Core of a hubless thruster rotor: it carries the magnets outside and five blades inside. Heights are from the rotor's mid-plane.

- Magnet ring: bore 204.06 mm, outside 216 mm, from −26 to 26, bonded on.
- Blades: each stands on a fifth of a liner, 193.5 mm outside and 170 mm inside, from −26 to 24, with a lengthwise 4.5 mm hole on radius 91 mm.
- Closing ring: enters from above with a 193.94 mm spigot from 24 to 28, and bears at 28.
- Lower bearing: bore 217.2 mm, up to −31.5; thrust pads at −38.3, from radius 96 mm outward.

The water passage of 170 mm must stay open. The rotor turns at 1,900 rpm in seawater, with 18 N·m peak torque and 500 N of thrust either way. Make 16 a year. Blades must be replaceable.

One piece has to locate magnets and blades and also be the rotor's lower running face, so that all are true to each other. I turn it from hollow bar in 316, which stands moving seawater and gives the bearing a hard, smooth track. Where seawater stands still, under the blades' liners and in the threads, 316 can pit. So the rotor must be soaked in fresh water after use, and these seats checked for pits whenever a blade is changed.

The wall between magnets and blades is 5 mm: 204 mm outside, 194 mm inside. At the bottom a 12 mm thick flange reaches from the 170 mm passage out to 216 mm. Its upper face stops both magnets and blades at −26. Its rim is the journal and its lower face the thrust track.

Five M4 threads go through the flange on radius 91 mm, in line with the blades' holes. They end at a radius of 93 mm, so the pads, which start at 96 mm, run on unbroken metal. Long screws from the closing ring clamp the blades, which lift out when these are undone.

The model, in CadQuery:

```python
"""Rotor sleeve."""

import cadquery as cq

THROAT_R = 85
SLEEVE_R, SLEEVE_BORE, SLEEVE_H, SLEEVE_LEDGE = 102, 97, 38, 12
SLEEVE_TOP = 28
JOURNAL_R = 108
MAGNET_RING_H = 26
BLADE_BOLT_R = 91
BLADES = 5
BLADE_FOOT = SLEEVE_LEDGE - SLEEVE_H
C = 0.5  # edge break and lead-in
ROTOR_SLEEVE = [
    (THROAT_R, -SLEEVE_H + C), (THROAT_R + C, -SLEEVE_H),
    (JOURNAL_R - C, -SLEEVE_H), (JOURNAL_R, -SLEEVE_H + C),
    (JOURNAL_R, -MAGNET_RING_H - C), (JOURNAL_R - C, -MAGNET_RING_H),
    (SLEEVE_R, -MAGNET_RING_H),
    (SLEEVE_R, SLEEVE_TOP - 1), (SLEEVE_R - 1, SLEEVE_TOP),
    (SLEEVE_BORE + C, SLEEVE_TOP), (SLEEVE_BORE, SLEEVE_TOP - C),
    (SLEEVE_BORE, BLADE_FOOT),
    (THROAT_R + C, BLADE_FOOT), (THROAT_R, BLADE_FOOT - C),
]

piece = cq.Workplane("XZ").polyline(ROTOR_SLEEVE).close().revolve(360, (0, 0), (0, 1))

# M4 through the ledge; threads stay plain at their major diameter
result = (
    piece.copyWorkplane(cq.Workplane("XY", origin=(0, 0, BLADE_FOOT)))
    .polarArray(BLADE_BOLT_R, 0, 360, BLADES)
    .hole(4)
)
```
